Before a wafer pod is set down, a stage under the vehicle's deck turns it by up to 10° each way. A worm drives the stage and must also hold it, as there is no brake. Sizes are along the worm's axis, from the point nearest the wheel's axis; the motor is at the positive end.

- Wheel: bronze, 80 teeth, module 1.5, pressure angle 20°, right-handed, 10 mm wide, its axis 70.5 mm from the worm's. The ratio is 80:1.
- Motor: 5 mm shaft with a flat, ending at 28; flange at 48. Its hanger begins at 40, with a 22 mm bore.
- Far end: a ball bearing 6 × 19 × 6, its near face at −40.
- Load: 4 N m at the wheel, or 4 / 0.06 = 67 N along the worm; 400 rpm.
- Room: the turning hoist plate passes 17 mm from the axis.
- Yearly number: 300.

A ratio of 80:1 on 80 teeth asks for a single start, with a lead of π × 1.5 = 4.71 mm. On a pitch diameter of 21 mm the lead angle is atan(1.5 / 21) = 4.1°. The wheel then can't drive the worm while friction stays above about 0.07, and this replaces the brake.

The worm is turned from C45 steel, which runs well on the bronze wheel. It is one piece with its shaft: the motor carries one end and the ball bearing the other, so no coupling is needed.

The thread is 30 mm long and 24 mm across. Both ends are chamfered by 3.5 mm, to just below the root, so the thread runs out blunt instead of in a thin, sharp edge.

The 14 mm neck leaves 4.5 mm of wall round the motor's shaft for an M4 set screw, which sits on the flat. At the bearing, a 9 mm shoulder touches only the inner ring.

The model, in build123d:

```python
"""Worm. One start, right-handed. The motor's shaft enters at +z."""

import math
from build123d import *

BEARING = {"626": (6, 19, 6), "F688": (8, 16, 5), "6001": (12, 28, 8), "6002": (15, 32, 9), "6004": (20, 42, 12), "6200": (10, 30, 9)}
JOURNAL_PRESS = 0.01
MINIATURE_PRESS = 0.005  # a pressed ring of a bearing under 10 bore
MODULE = 1.5
WORM_D = 21
WORM_L = 30
WORM_HANGER_X = 40
WORM_NECK = 14
WORM_SET_Z = WORM_HANGER_X - 7
BACKLASH = 0.08
WORM_CHAMFER = 3.5  # both ends, to below the root, so that the thread runs out blunt
UP = (0, 0, 1)
FAR = (0, 1, 0)
RIGHT = (1, 0, 0)
CENTRE = [(0, 0)]
CUT = Mode.SUBTRACT


def outline(points):
    """A sketch through corners (x, y) or (x, y, radius)."""
    with BuildSketch() as sketch:
        Polygon(*[p[:2] for p in points], align=None)
        for x, y, *radius in points:
            if radius:
                fillet(sketch.vertices().sort_by_distance((x, y, 0))[0], radius[0])
    return sketch.sketch


def mirrored_y(half):
    """Closes an outline that is given on one side of the x axis."""
    return half + [(x, -y, *r) for x, y, *r in reversed(half)]


def push(sketch, span, axis="Z", mode=Mode.ADD):
    """Extrudes a sketch over a span. Its coordinates are y, z along X; x, z along Y; x, y along Z."""
    start, end = sorted(span)
    plane, way = {"X": (Plane.YZ.offset(start), RIGHT), "Y": (Plane.XZ.offset(-start), FAR), "Z": (Plane.XY.offset(start), UP)}[axis]
    extrude(plane * sketch, end - start, dir=way, mode=mode)


def rod(diameter, span, at=CENTRE, axis="Z", mode=Mode.ADD):
    with BuildSketch() as sketch:
        with Locations(*at):
            Circle(diameter / 2)
    push(sketch.sketch, span, axis, mode)


def holes(diameter, span, at=CENTRE, axis="Z"):
    rod(diameter, span, at, axis, CUT)


def turned(profile, mode=Mode.ADD):
    """Revolves corners (radius, z) about z."""
    revolve(Plane.XZ * outline(profile), Axis.Z, mode=mode)


def stepped(start, *steps, lead=0.4):
    """A shaft along z from start, in steps (diameter, up to z), with a lead-in at both ends."""
    profile, z = [], start
    for diameter, end in steps:
        profile += [(diameter / 2, z), (diameter / 2, end)]
        z = end
    first, last = profile[0][0], profile[-1][0]
    turned([(0, start), (first - lead, start), (first, start + lead), *profile[1:-1], (last, z - lead), (last - lead, z), (0, z)])


def journal(number):
    bore = BEARING[number][0]
    return bore + (JOURNAL_PRESS if bore >= 10 else MINIATURE_PRESS)


def rims(part, diameter):
    """The round edges of about this diameter, from the lowest up."""
    return part.edges().filter_by(GeomType.CIRCLE).filter_by(lambda edge: abs(2 * edge.radius - diameter) < 0.1).sort_by(Axis.Z)


def worm_blank():
    end = WORM_HANGER_X + 2
    with BuildPart() as part:
        stepped(-WORM_HANGER_X - 7, (journal("626"), -WORM_HANGER_X), (9, -WORM_HANGER_X + 3), (WORM_NECK, -WORM_L / 2), (WORM_D + 2 * MODULE, WORM_L / 2), (WORM_NECK, end))
        chamfer(rims(part, WORM_D + 2 * MODULE), WORM_CHAMFER)
        holes(5, (end - 16, end))
    return part.part


def worm_gap(radius):
    return math.pi * MODULE / 2 + BACKLASH + (2 * radius - WORM_D) * math.tan(math.radians(20))


lead, root, tip = math.pi * MODULE, WORM_D / 2 - 1.25 * MODULE, WORM_D / 2 + MODULE
flank = [(r, worm_gap(r) / 2) for r in (tip + 0.3, root)]
section, blank = Plane.XZ * outline(mirrored_y(flank)), worm_blank()
with BuildPart() as groove:
    with BuildLine():
        Helix(lead, lead, WORM_D / 2)
    sweep(section, is_frenet=True)
with BuildPart() as part:
    add(blank)
    with Locations(*[(0, 0, k * lead) for k in range(-4, 4)]):
        add(groove.part, mode=CUT)
    holes(4, (-WORM_NECK / 2, 0), [(0, WORM_SET_Z)], "X")

result = part.part
```
